- Design the hub of a drive wheel for an indoor transport vehicle. The finished wheel is 140 mm across and 40 mm wide, with a polyurethane tread.
- It mounts on the turning drum of a hub reducer: 99.96 mm across, 29 mm long, with twelve M4 threads, 11 mm deep, on a 90 mm circle in its end face, which is closed at the middle.
- Datum: that end face. Outward, nothing may stand more than 11 mm beyond it, screw heads included. Inward, a fixed foot begins at 34 mm.
- Loads: 2 kN on the wheel, 57 N m of peak torque, and side scrub when the vehicle turns on the spot.
- A worn wheel is changed on site, and may sit tight on the drum.
- Each vehicle has two: 1,000 a year.

The drum already gives a true cylinder, so the hub is a cup over it: bore 100 mm, 32 mm deep, closed by an 8 mm disc. The cup ends 2 mm short of the fixed foot. It is turned from 6061-T6 and anodised.

Twelve M4 screws clamp the disc. At about 4 kN each and a friction of 0.12 they hold 5.8 kN, against 57 / 0.045 = 1.3 kN from the peak torque. Their heads sink 4 mm into the disc. On its surface they would stand 12 mm out, past the limit.

Scrub tries to push the tread off sideways. A rib 24 mm wide rises from 112 to 124 mm across, and the tread is moulded round it. Twelve blind holes of 4 mm in the rib's side let the polyurethane flow in and key itself. Two M5 threads near the middle, drawn as 5 mm holes and drilled 4.2 mm, serve for getting off a tight wheel: two screws in them press on the drum's end face and push the wheel off.

The part in build123d (millimetres):

```python
"""Wheel hub about z, with outward up. z = 0 is the cup's open end; the drum's end face, the datum, lies at z = 32."""

import math
from functools import cache
from build123d import *

CLEAR = {3: 3.4, 4: 4.5, 5: 5.5, 6: 6.6, 8: 9}  # ISO 273 medium


def polar(r, angle, about=(0, 0)):
    return about[0] + r * math.cos(math.radians(angle)), about[1] + r * math.sin(math.radians(angle))


def ring_of(d, count, start=0, about=(0, 0)):
    return [polar(d / 2, start + 360 * k / count, about) for k in range(count)]


WHEEL_D = 140
WHEEL_W = 40
HUB_D = 112
HUB_DISC = 8
WHEEL_SCREWS, PULLER_HOLES = ring_of(90, 12), ring_of(38, 2)
TREAD, HUB_KEY, HUB_KEYS = 8, 4, ring_of(118, 12, 15)  # the tread wraps a rib of the hub and flows into holes in it
DRUM_D = 100
UP, DOWN = (Align.CENTER, Align.CENTER, Align.MIN), (Align.CENTER, Align.CENTER, Align.MAX)
CUT = Mode.SUBTRACT


def level(z, s=1):
    return Plane((0, 0, z), x_dir=(1, 0, 0), z_dir=(0, 0, s))


def rod(d, z0, z1, points=((0, 0),), mode=Mode.ADD, on=Plane.XY):
    with Locations(on.offset(min(z0, z1))), Locations(*points):
        Cylinder(d / 2, abs(z1 - z0), align=UP, mode=mode)


def holes(on, points, d, depth, lead=0):
    """Holes into the face on; lead: a chamfer or countersink at the mouth."""
    rod(d, -depth, 0, points, CUT, on)
    if lead:
        with Locations(on), Locations(*points):
            Cone(d / 2, d / 2 + lead, lead, align=DOWN, mode=CUT)


def turned(*profile, mode=Mode.ADD):
    """Revolves radius and height points about z."""
    revolve(Plane.XZ * outline(profile), Axis.Z, mode=mode)


def outline(points, radii=0):
    """A polygon with one radius for all corners, or one for each."""
    points = list(points)
    radii = list(radii) if isinstance(radii, (list, tuple)) else [radii] * len(points)
    if sum(a[0] * b[1] - a[1] * b[0] for a, b in zip(points, points[1:] + points[:1])) < 0:
        points, radii = points[::-1], radii[::-1]
    with BuildSketch() as sketch:
        Polygon(*points, align=None)
        for point, r in zip(points, radii):
            if r:
                fillet(sketch.vertices().sort_by_distance((*point, 0))[0], r)
    return sketch.sketch


HUB_RIM = [(HUB_D / 2, 0), (HUB_D / 2, TREAD), (WHEEL_D / 2 - TREAD, TREAD), (WHEEL_D / 2 - TREAD, WHEEL_W - TREAD), (HUB_D / 2, WHEEL_W - TREAD), (HUB_D / 2, WHEEL_W)]


@cache
def make_wheel_hub():
    bore, depth = DRUM_D / 2, WHEEL_W - HUB_DISC
    with BuildPart() as hub:
        turned((bore + 1, 0), *HUB_RIM, (0, WHEEL_W), (0, depth), (bore, depth), (bore, 1))
        holes(level(WHEEL_W), WHEEL_SCREWS, CLEAR[4], HUB_DISC)
        holes(level(WHEEL_W), WHEEL_SCREWS, 7.5, 4)
        holes(level(WHEEL_W), PULLER_HOLES, 5, HUB_DISC)  # M5 threads, drawn at their nominal diameter
        holes(level(WHEEL_W - TREAD), HUB_KEYS, HUB_KEY, HUB_KEY)
    return hub.part


result = make_wheel_hub()
```
